Each rotor of a drone turns on this shaft. Drive torque goes from the motor's bell straight to the propeller, so the shaft only guides and holds.

Heights from the motor base's lower face:
- Two 4 x 11 x 4 mm ball bearings, at 0 to 4 and 22.5 to 26.5; the inner rings slide on during assembly.
- A 1 mm washer above the upper bearing.
- Aluminium bell, bore 3.98 mm, from 27.5 to 34; it must never work loose.
- Propeller and cap centred on the shaft from 34 to 45, in bores of 4.15 and 4.2 mm; the propeller's narrows with its draft to 4.07 at 34. Nothing may stand above 45.
- Below the lower bearing a 0.5 mm shim and a DIN 6799 clip, size 3.2, take the pull. The recess there ends at -3.

Pull 25 N, up to 7,000 rpm, damp air. 3,000 a year.

Two fits on one nominal 4 mm decide this part. The bearings must slide on, the bell must not move. So the lower length is ground to 3.99 mm and the upper to 4.01, which gives 0.03 mm of interference in the bell. The step between them sits at 27.1, inside the loose washer, where neither fit meets it.

I use 420 stainless: it resists damp and hardens, so bearing rings don't mark it. Bar is sawn, ends and groove are turned, then the shaft is hardened and both seats ground.

It runs from -2.5 to 44.5, 47 mm in all, half a millimetre inside the limit at each end. The clip's groove is 3.2 mm across and 0.7 wide for a 0.6 mm clip, with its lower edge where the clip's underside lies. Chamfers of 0.3 mm lead the shaft into its bores.

The part in build123d (millimetres):

```python
"""Motor shaft. It is drawn from its lower end, z = 0, which lies 2.5 below the motor base's lower face.
BULKHEAD_Z, BASE_Z and SHAFT_Z count from a level 26 below that face."""

from build123d import *

EDGE = 0.3  # chamfer on turned edges
BULKHEAD_Z = 22
BULKHEAD_T = 4
BASE_Z = BULKHEAD_Z + BULKHEAD_T
SHAFT_D = 4
SHAFT_Z, SHAFT_L, CLIP_GROOVE_D, CLIP_T, SHIM_T = 23.5, 47, 3.2, 0.6, 0.5
SHAFT_STEP, SHAFT_RUNS, SHAFT_PRESSED, CLIP_GROOVE_W = 29.6, SHAFT_D - 0.01, SHAFT_D + 0.01, 0.7
CLIP_UP = BASE_Z - SHIM_T - CLIP_T - SHAFT_Z

runs, pressed, groove, end, above = SHAFT_RUNS / 2, SHAFT_PRESSED / 2, CLIP_GROOVE_D / 2, SHAFT_D / 2 - EDGE, CLIP_UP + CLIP_GROOVE_W
lower = [(0, 0), (end, 0), (runs, EDGE), (runs, CLIP_UP), (groove, CLIP_UP), (groove, above), (runs, above), (runs, SHAFT_STEP)]
with BuildPart() as shaft:
    with BuildSketch(Plane.XZ):
        Polygon(*lower, (pressed, SHAFT_STEP + 0.1), (pressed, SHAFT_L - EDGE), (end, SHAFT_L), (0, SHAFT_L), align=None)
    revolve(axis=Axis.Z)

result = shaft.part
```
